The push arms of a small dozer blade swing on two pins, one per arm, low down in mud. Design the pin.

- Lugs: two steel plates, each 9.53 mm thick, 45 mm apart inside, with 25 mm reamed holes.
- Between them is the arm's boss, 44 mm wide. It holds a bronze bush of 25 mm bore and 35 mm length, grooved for grease at its middle, with a wiper seal at each end.
- The arm swings 28° in all. The pin must not turn in the lugs.
- Greasing is from the outboard side only, with a standard M6 nipple whose thread is 5.5 mm long.
- Worst load: 17 kN, when one corner of the blade meets a stone.
- It must come out for repair. 80 a year.

The pin must stay still in the lugs, run well in the bush and carry its own grease. It is turned from 42CrMo4 bar and hard chromed, to resist wear and rust under the wipers.

A head 33 mm across and 4 mm thick bears on the outboard lug. Inside that lug the pin is 25.04 mm, a light press that stops it turning. This seat is masked when the pin is chromed: the layer adds 0.04 mm to the diameter, and would double the interference to 0.08 mm. The rest is turned to 24.92 mm, and the chrome takes half the play. A groove for a 25 mm circlip lies 1 mm beyond the far lug, so the pin can be driven out once the ring is off.

An M6 thread in the head leads to a 5 mm bore and a 3 mm cross hole at mid-grip, opposite the bush's groove.

Bending peaks there: 8.5 kN × 18.5 mm = 157 Nm, or about 103 MPa. Tripled at the hole's edge it is some 310 MPa, which is why I choose alloy steel.

CAD program (CadQuery, mm):

```python
"""Blade pin. Grease goes from a nipple in its head to the middle of the bush."""

import cadquery as cq

T10 = 9.53
TIGHT = 0.04
PITCH = {3: 0.5, 4: 0.7, 5: 0.8, 6: 1, 8: 1.25, 10: 1.5, 12: 1.75, 16: 2, 20: 2.5}
LUFF_PIN_D = 25
PIN_PLAY, PIN_HEAD = 1, 4
PUSH_BOSS = (44, 44)
GREASE_WAY = 3

CIRCLIP = {  # DIN 471: groove, its width
    16: (15.2, 1.1), 20: (19, 1.3), 25: (23.9, 1.3), 30: (28.6, 1.6),
}


def clevis_pin(d, grip, cheek):
    """The head bears on z = 0. It is pressed into the near cheek, and the circlip's groove lies just beyond the grip."""
    groove, width = CIRCLIP[d]
    near = -grip - PIN_PLAY
    r, tight, head = (d - 0.08) / 2, (d + TIGHT) / 2, d / 2 + 4
    end = near - width - 3.5
    return (
        cq.Workplane("XZ")
        .polyline([
            (0, PIN_HEAD), (head - 1, PIN_HEAD), (head, PIN_HEAD - 1), (head, 0),
            (tight, 0), (tight, 1 - cheek), (r, -cheek), (r, near),
            (groove / 2, near), (groove / 2, near - width), (r, near - width),
            (r, end + 1), (r - 1, end), (0, end),
        ])
        .close()
        .revolve(360, (0, 0), (0, 1))
    )


# diameter, grip, cheek
d, grip, cheek = LUFF_PIN_D, PUSH_BOSS[1] + 1 + 2 * T10, T10

pin = (
    clevis_pin(d, grip, cheek)
    .faces(">Z")
    .workplane(origin=(0, 0, PIN_HEAD))
    .cboreHole(6 - PITCH[6], 6, 8, grip / 2 + 8)
)
grease_way = cq.Workplane("YZ", origin=(0, 0, -grip / 2)).circle(GREASE_WAY / 2).extrude(d / 2)

result = pin.cut(grease_way)
```
